- Shields the nylon floor of a small fog generator from its heating coil, which runs at up to 300 °C and 40 W in two-second puffs.
- Datum: the flat bed under the coil, and the coil's axis 6.9 mm above it.
- Coil: 4.6 mm across and 10.7 mm long, on a 4.5 mm wick that continues straight out at both ends.
- Wet wadding fills the basin from 13.5 mm to either side of the coil's middle.
- A post, 5 mm wide, stands on the bed 9 mm in front of the coil's axis and leans 37° toward it.
- The bed can be cut to the part's outline.
- Hot glycerin drips on it, and it must survive cleaning.
- It carries no load but its own weight.
- One a year.

A coil at 300 °C rules out most plastics, and washing would rust plain steel, so the liner is 0.5 mm stainless 304. A laser cuts the blank, and both sides are folded up with a 0.5 mm inside radius.

The floor is 17.5 mm long and lies almost centrally under the coil, about 8.6 mm to the front and 8.9 mm to the back. The front end just clears the post. About 4 mm of air remains between coil and steel.

The channel is 26 mm wide, which fits between the two pockets of wadding. Its sides keep the wadding off the floor under the coil. They are 4.4 mm high because the wick crosses above them: its underside is about 4.65 mm above the bed, so it passes with a quarter of a millimetre to spare. The coil too lies wholly above the sides, so they don't screen the wadding from it: its ends face the wadding across about 8 mm of air. The wadding is glass fibre, and stands that heat. Front and back stay open, so drips can run off into the basin.

The model, in build123d:

```python
"""Coil liner. The bed is z = 0, the front is at +x, and the coil's axis lies over x = -2.6."""

from build123d import *

LINER_X = (-11.5, 6)
LINER_W, LINER_H, LINER_T, LINER_BEND = 26, 4.4, 0.5, 0.5
FROM_EDGE = (Align.CENTER, Align.MIN)

with BuildPart() as liner:
    with BuildSketch(Plane.YZ.offset(LINER_X[0])) as section:
        Rectangle(LINER_W, LINER_H, align=FROM_EDGE)
        fillet(section.vertices().group_by(Axis.Y)[0], LINER_BEND + LINER_T)
        with Locations((0, LINER_T)):
            RectangleRounded(LINER_W - 2 * LINER_T, 2 * LINER_H, LINER_BEND, align=FROM_EDGE, mode=Mode.SUBTRACT)
    extrude(amount=LINER_X[1] - LINER_X[0])

result = liner.part
```
